- Joins a lift carriage's deck to the two guide blocks on one rail. The same part serves the left and right rail.
- Datum: the rail's centre line, midway between the blocks, on their mounting faces. x points away from the carriage's middle, y along the rail, z off the blocks; mm.
- Blocks: centred at y ±40.5, each 61.4 long, with four M4 threads on a 26 x 26 square.
- Deck: 23 thick, centred on y 0, its back at z 11, with M5 threads at x -11 and 4.
- Room: the ball nut's seat, on top of the deck, reaches x -18.5, and its wings, 10 thick, reach x 3 with their backs at z 12.5; a fixed bearing block reaches x -19; a motor stands at z 17.
- Load: up to 65 N m on each cheek, tipping the deck along the rail, at the lift's peak force with the arm stretched out.
- 400 a year.

Tipping is the load that matters. Two screws on one line resist it poorly, yet they carry all of it: the deck tips on an edge of its back, 11.5 mm from them, so they pull with 65,000 / 11.5 = 5,650 N, or 2,830 N each. M5 screws of A2-70, tightened to 4,500 N, hold that, but from about 9,000 × 23 / 6 = 34,500 N mm, or 35 N m, the deck's other edge starts to lift. That is little more than half the load, so as drawn the joint opens at the lift's peak. The M5 screws must change to class 12.9, with hardened washers under their heads, tightened to 10,000 N: the deck's back then stays seated up to 20,000 × 23 / 6 = 76,700 N mm, or 77 N m.

The deck also sits in a groove across the cheek, 1 mm deep and 23.05 mm high. The groove sets the deck square and takes the vertical force; it is too shallow to resist tipping.

The M5 screws go in from the guide side. Their heads lie in the 19.6 mm gap between the two blocks, so nothing stands in the carriage's way.

The cheek is 12 mm thick, 35 wide and 125 long, milled from 6061 and anodised. At the deck screws 24 mm of width and 11 mm of thickness remain. Half the moment goes to each block, so the stress is 32,500 / (24 × 11² / 6) = 67 MPa, well below the alloy's yield.

Eight 4.5 mm holes match the blocks. The hole pattern is the same top and bottom, so the part fits either rail.

The model, in build123d:

```python
"""Carriage cheek. Origin: the middle of the face on the guide blocks; x runs across the rail."""

from build123d import *

RAIL_Y = 43
GUIDE_HOLES = 26
GUIDE_SPAN = 81
DECK_T = 23
CHEEK, CHEEK_GROOVE = (12, 35, 125), 1
CHEEK_DECK_Y = (32, 47)
CHEEK_HOLES = [(y * GUIDE_HOLES / 2, b * GUIDE_SPAN / 2 + z * GUIDE_HOLES / 2) for b in (-1, 1) for y in (-1, 1) for z in (-1, 1)]
CLEAR = {2.5: 2.9, 3: 3.4, 4: 4.5, 5: 5.5, 6: 6.6}
UP = (0, 0, 1)
ON, UNDER = (Align.CENTER, Align.CENTER, Align.MIN), (Align.CENTER, Align.CENTER, Align.MAX)


def facing(normal, points):
    """Places whose z points out of the work."""
    return [Location(Plane(origin=p, z_dir=normal)) for p in points]


def tops(points, z):
    return facing(UP, [(x, y, z) for x, y in points])


def drilled(places, d, depth):
    with Locations(*places):
        Cylinder(d / 2, depth, align=UNDER, mode=Mode.SUBTRACT)


thick, wide, high = CHEEK
with BuildPart() as cheek:
    Box(wide, high, thick, align=ON)
    with Locations((0, 0, thick)):
        Box(wide, DECK_T + 0.05, CHEEK_GROOVE, align=UNDER, mode=Mode.SUBTRACT)
    drilled(tops(CHEEK_HOLES, thick), CLEAR[4], thick)
    drilled(tops([(y - RAIL_Y, 0) for y in CHEEK_DECK_Y], thick), CLEAR[5], thick)

result = cheek.part
```
